- Holds a pool robot's lid shut, and is pressed by a finger to open it.
- Datum: its pivot axis, in the lid; y forward, z up (mm).
- Pivot: two open slots for 3 mm pins, in cheeks from 34.2 to 37 either side of the middle.
- Finger window ahead of the user: 64 wide, from z 2 down to −15.5. The latch should close it.
- It catches under a fixed edge at y −3, z −19.9, and must clear it within 12° of travel.
- A coil spring, 8 outside and 6.4 inside, pushes down at y 15 with 10 N, and 17 N when pressed. A plate with its top at z −1.6 stops that side at rest.
- Pool water, wet fingers, thousands of openings. 30,000 a year.

Pins, paddle, hook and spring seat can be one moulding if the plastic slides well and doesn't swell in water. Acetal does both.

The paddle is 65 mm wide, so it covers the window from behind, with a ridge for the finger. Below it a 20 mm tongue ends in a barb that reaches to y −5, which is 2 mm behind the fixed edge. At 12° the barb moves 4.3 mm forward and clears the edge by 2.3 mm. It lies 0.35 mm under the edge, so the lid closes without being forced down.

The tail runs 22 mm forward, 2.5 mm thick, and rests on the stop plate. A 4.6 mm peg keeps the spring in place at y 15. A fingertip fills the window from the ridge, 3.4 mm below the pivot, to the foot, 15.5 mm below it, and so presses about 9.5 mm below the pivot. There the latch needs 17 × 15 / 9.5 = 27 N: firm for one finger, and easy for two side by side, for which the window is wide enough.

The model, in FreeCAD:

```python
"""Latch. The paddle in the window, about its pivot. Its tongue hooks under the shell's strike."""

import math
import FreeCAD as App
import Part
from FreeCAD import Vector

DRAFT = 0.6
LEAN = math.tan(math.radians(DRAFT))
X, Y, Z = Vector(1, 0, 0), Vector(0, 1, 0), Vector(0, 0, 1)
OPENING_Y = (-139.5, -11.6)
WINDOW_W = 64
WINDOW_SILL = 188
STRIKE_Z = 183.6
LATCH_AT = (-136.5, 203.5)
LATCH_PIN = 3
LATCH_TAIL = 22
LATCH_SEAT_Z = LATCH_AT[1] - LATCH_PIN / 2 - 0.1
SPRING_Y = -121.5
SPRING_PILOT = 4.6
SPRING_Z = LATCH_SEAT_Z + 2.5


def rod(at, d, length, way=Z):
    return Part.makeCylinder(d / 2, length, Vector(*at), way)


def peg(at, d, length, way=Z):
    """A boss or core pin with draft: it starts at `at`, and is d across at its tip."""
    return Part.makeCone(d / 2 + length * LEAN, d / 2, length, Vector(*at), way)


def slab(xs, ys, zs):
    low = [min(pair) for pair in (xs, ys, zs)]
    return Part.makeBox(*(abs(b - a) for a, b in (xs, ys, zs)), Vector(*low))


def span(middle, size):
    return middle - size / 2, middle + size / 2


def pad(us, vs, root, tip, way=Z):
    """A block with draft, us by vs at its root, that narrows to its tip. Along Z, us and vs are x and y; along Y, x and z."""
    v = Z if way == Y else Y

    def outline(at, inset):
        u0, u1 = min(us) + inset, max(us) - inset
        v0, v1 = min(vs) + inset, max(vs) - inset
        corners = [(u0, v0), (u1, v0), (u1, v1), (u0, v1), (u0, v0)]
        return Part.makePolygon([X * a + v * b + way * at for a, b in corners])

    return Part.makeLoft([outline(root, 0), outline(tip, abs(tip - root) * LEAN)], True, True)


def across(points, xs):
    """A prism across the robot, from its side view (y, z)."""
    outline = Part.makePolygon([Vector(xs[0], y, z) for y, z in points + points[:1]])
    return Part.Face(outline).extrude(X * (xs[1] - xs[0]))


sill, strike = WINDOW_SILL - LATCH_AT[1], STRIKE_Z - LATCH_AT[1] - 0.35
seat, face = LATCH_SEAT_Z - LATCH_AT[1], -1.7
barb = OPENING_Y[0] - LATCH_AT[0] - 2

latch = across([(face, 0.8), (face + 0.9, 2), (1.7, 2), (1.4, sill - 2), (face - 1, sill - 2), (face - 1, sill - 0.6), (face, sill - 0.4)], span(0, 80))
latch = latch.common(pad(span(0, WINDOW_W + 1), (-5, 5), 2, sill - 2))
latch = latch.multiFuse([
    across([(face, sill), (1.3, sill), (1.1, strike - 4), (face, strike - 4), (barb, strike - 0.8), (barb, strike), (face, strike)], span(0, 20)),
    rod((-WINDOW_W / 2 - 5, 0, 0), LATCH_PIN, WINDOW_W + 10, X),
    pad(span(0, WINDOW_W - 6), (-3.4, -1.6), face + 0.5, face - 1.8, way=Y),  # finger ridge
    slab(span(0, 20), (0, LATCH_TAIL), (seat, SPRING_Z - LATCH_AT[1])),
    peg((0, SPRING_Y - LATCH_AT[0], 0), SPRING_PILOT, 3.3),
]).removeSplitter()

result = latch
Part.show(result)
```
